The front end of a 36 mm brushless motor closes the case, holds the rotor's front bearing and centres the motor on a gearbox; 20,000 are made a year. Measured rearward from the gearbox's flat face, the gearbox offers a 13 mm register 2.8 mm deep ahead of that face, two M3 screws 18 mm apart that reach 4.7 mm behind it, and four M3 screw tips on a 30 mm circle, at 45 degrees to those two, that may stand slightly proud. The motor tube, 36 mm outside and 33.5 mm in bore, begins at 2 mm; the bearing, 9.525 × 3.967 mm, has its front face at −0.97 mm and must slide under a light spring preload; and the windings begin at 5.8 mm. It carries 0.12 N m of motor torque.

Concentricity matters more than strength here, as the torque is small. The shield is die-cast in A380, and its pilot, bearing seat and spigot are then finish turned.

The bearing sits partly inside the 12.98 mm pilot, which saves length and leaves a wall of 1.7 mm round it. Its seat is 9.535 mm, so the outer ring slides, and a lip with a 7.6 mm bore stops it in front.

The wall is 3 mm thick, too little thread for the screws, so two bosses carry the M3 holes back to 5 mm and use all 4.7 mm of screw. Between them the casting is hollow, with 3 degrees of draft. Four pockets of 3.5 mm, 1.2 mm deep, take the gearbox screws' tips, which would otherwise hold the faces apart.

The 33.55 mm spigot is pressed 3 mm into the tube, and a 2 mm rim stops it flush with the outside.

The model, in CadQuery:

```python
"""Front shield."""

import math

import cadquery as cq

BODY_D = 36
FLANGE_L, RING_L, ADAPTER_L = 8.5, 28.5, 6.5
SHIELD_RIM = 2
RING_AT = FLANGE_L
ADAPTER_AT = RING_AT + RING_L
SHIELD_AT = ADAPTER_AT + ADAPTER_L
EDGE = 0.3  # chamfer of rims, spigots and seats
SPIGOT_PLAY = 0.02  # on the diameter: the pilot is a close slip fit in the gearbox's H7 register
M3 = 3
SCREW_CIRCLE, SCREWS = 30, 4
MOTOR_PILOT_D = 13
MOTOR_PILOT_H = 2.5
MOTOR_SCREW_SPAN = 18
MOTOR_SCREW_ANGLE = 45
CASE_SPIGOT_D, CASE_SPIGOT_L, CASE_ROOM_D = 33.55, 3, 30.4  # pressed into the tube
CAST_DRAFT, CAST_FILLET = 3, 0.5
SHIELD_WALL, SHIELD_BOSS_D, LIP_BORE = 3, 6.4, 7.6
TIP_ROOM_D, TIP_ROOM_DEPTH = 3.5, 1.2  # in the shield, for the housing screws' tips
STACK_END, LAMINATIONS, LAMINATION_T = 75.5, 44, 0.5  # the stator's rear face, from the gearbox's front mounting face like all the _AT names; its sheets lie ahead of it
STACK_L = LAMINATIONS * LAMINATION_T  # gauged to within 0.25, by a sheet more or less
STACK_AT = STACK_END - STACK_L
CORE_AT = STACK_AT
SPACER_L = 7
R2_W = 3.967
R2_SEAT_D = 9.535  # the outer rings slide, so that the wave washer preloads both bearings
R2_FRONT_AT = CORE_AT - SPACER_L - R2_W


def rims(part, *circles):
    """The round edges that have these (diameter, z)."""
    return part.edges("%CIRCLE").filter(
        lambda e: any(abs(2 * e.radius() - d) < 1e-4 and abs(e.Center().z - z) < 1e-4 for d, z in circles)
    )


def half_section(*corners):
    """A sketch to revolve about z, from (diameter, z) corners."""
    return cq.Workplane("XZ").polyline([(d / 2, z) for d, z in corners]).close()


pilot_d, end, lip = MOTOR_PILOT_D - SPIGOT_PLAY, SHIELD_RIM + CASE_SPIGOT_L, R2_FRONT_AT - SHIELD_AT
room_end_d = CASE_ROOM_D + 2 * (end - SHIELD_WALL) * math.tan(math.radians(CAST_DRAFT))

# the body, with the cast hollow behind its wall
shield = half_section(
    (LIP_BORE, -MOTOR_PILOT_H), (pilot_d, -MOTOR_PILOT_H), (pilot_d, 0), (BODY_D, 0), (BODY_D, SHIELD_RIM), (CASE_SPIGOT_D, SHIELD_RIM),
    (CASE_SPIGOT_D, end), (room_end_d, end), (CASE_ROOM_D, SHIELD_WALL), (R2_SEAT_D, SHIELD_WALL), (R2_SEAT_D, lip), (LIP_BORE, lip),
).revolve(360, (0, 0, 0), (0, 1, 0))
shield = rims(shield, (pilot_d, -MOTOR_PILOT_H), (BODY_D, 0), (CASE_SPIGOT_D, end), (R2_SEAT_D, SHIELD_WALL)).chamfer(EDGE)

# two screw bosses in the hollow
bosses = (
    cq.Workplane("XY", origin=(0, 0, SHIELD_WALL))
    .polarArray(MOTOR_SCREW_SPAN / 2, MOTOR_SCREW_ANGLE, 360, 2)
    .circle(SHIELD_BOSS_D / 2)
    .extrude(end - SHIELD_WALL, taper=CAST_DRAFT)
)
shield = shield.union(bosses)
shield = rims(shield, (CASE_ROOM_D, SHIELD_WALL), (SHIELD_BOSS_D, SHIELD_WALL)).fillet(CAST_FILLET)

# tapped for the motor screws
screw_holes = (
    cq.Workplane("XY")
    .polarArray(MOTOR_SCREW_SPAN / 2, MOTOR_SCREW_ANGLE, 360, 2)
    .circle(M3 / 2)
    .extrude(end + 1, both=True)
)
tip_rooms = (
    cq.Workplane("XY")
    .polarArray(SCREW_CIRCLE / 2, 0, 360, SCREWS)
    .circle(TIP_ROOM_D / 2)
    .extrude(TIP_ROOM_DEPTH)
)

result = shield.cut(screw_holes).cut(tip_rooms)
```
